Each hinge of a folding screen turns on four upright pins, which makes 720,000 a year. A pin passes through a link's fork and the knuckle between its prongs: measured from the fork's outer face, there is a 2.5 mm eye from 0 to 4.7 mm, a knuckle bored 2.6 mm in the next 11.6, and a second 2.5 mm eye up to 21. It must stay fast in the fork, turn in the knuckle and never work out, although half of the pins are fitted upside down. Panel edges stand 3 mm from the axis on either side. Past the fork's inner face only 1.5 mm is free, since another pin comes from the opposite direction. A hard pull on the screen loads it sideways with an estimated 170 N.

Because a pin may hang either way up, a tight fit alone is not trusted to hold it: both ends are made wider than the eyes. The pin is cold headed from 2.5 mm C10C wire, soft enough to flare, and blackened. Its head is 4 mm across and 0.8 high, which leaves 1 mm to the panel edges.

Under the head a straight knurl, 2.58 mm over its crests and 4 long, bites in the outer eye and keeps the pin from turning in the fork. The plain shank turns in the knuckle with 0.1 mm of play.

Once fitted, the point is staked to a flare of 3.5 × 0.4 mm, which uses 0.4 of the 1.5 mm free. A 1.5 mm hollow runs 0.3 mm into the eye, so the point spreads before the shank swells.

At 170 N the shank sees about 110 MPa if the eyes hold its ends straight, but 300 if they let them tip. A pull test has to settle that.

CAD program (CadQuery, mm):

```python
"""Pin. As staked, its head's underside on z = 0; the knurl is drawn plain, at its crests."""

import cadquery as cq

LINK_H = 21
PIN_D = 2.5
HEAD_D, HEAD_H, HEAD_R = 4, 0.8, 0.4
KNURL_D, KNURL_L = PIN_D + 0.08, 4  # a straight knurl under the head bites in the link's outer eye
HOLLOW_D, HOLLOW_IN = 1.5, 0.3  # the point is hollow to so far inside the eye: it flares before the shank swells
FLARE_D, FLARE_H, FLARE_R = 3.5, 0.4, 0.3  # the point, staked over the link's inner eye

pin = cq.Workplane("XY").circle(HEAD_D / 2).extrude(HEAD_H).faces(">Z").edges().fillet(HEAD_R)
for diameter, length in ((KNURL_D, KNURL_L), (PIN_D, LINK_H)):
    pin = pin.union(cq.Workplane("XY").circle(diameter / 2).extrude(-length))
pin = pin.union(cq.Workplane("XY", origin=(0, 0, -LINK_H)).circle(FLARE_D / 2).extrude(-FLARE_H))
pin = pin.faces("<Z").workplane().hole(HOLLOW_D, FLARE_H + HOLLOW_IN)
pin = pin.faces("<Z").edges(cq.selectors.RadiusNthSelector(0)).fillet(FLARE_R)

result = pin
```
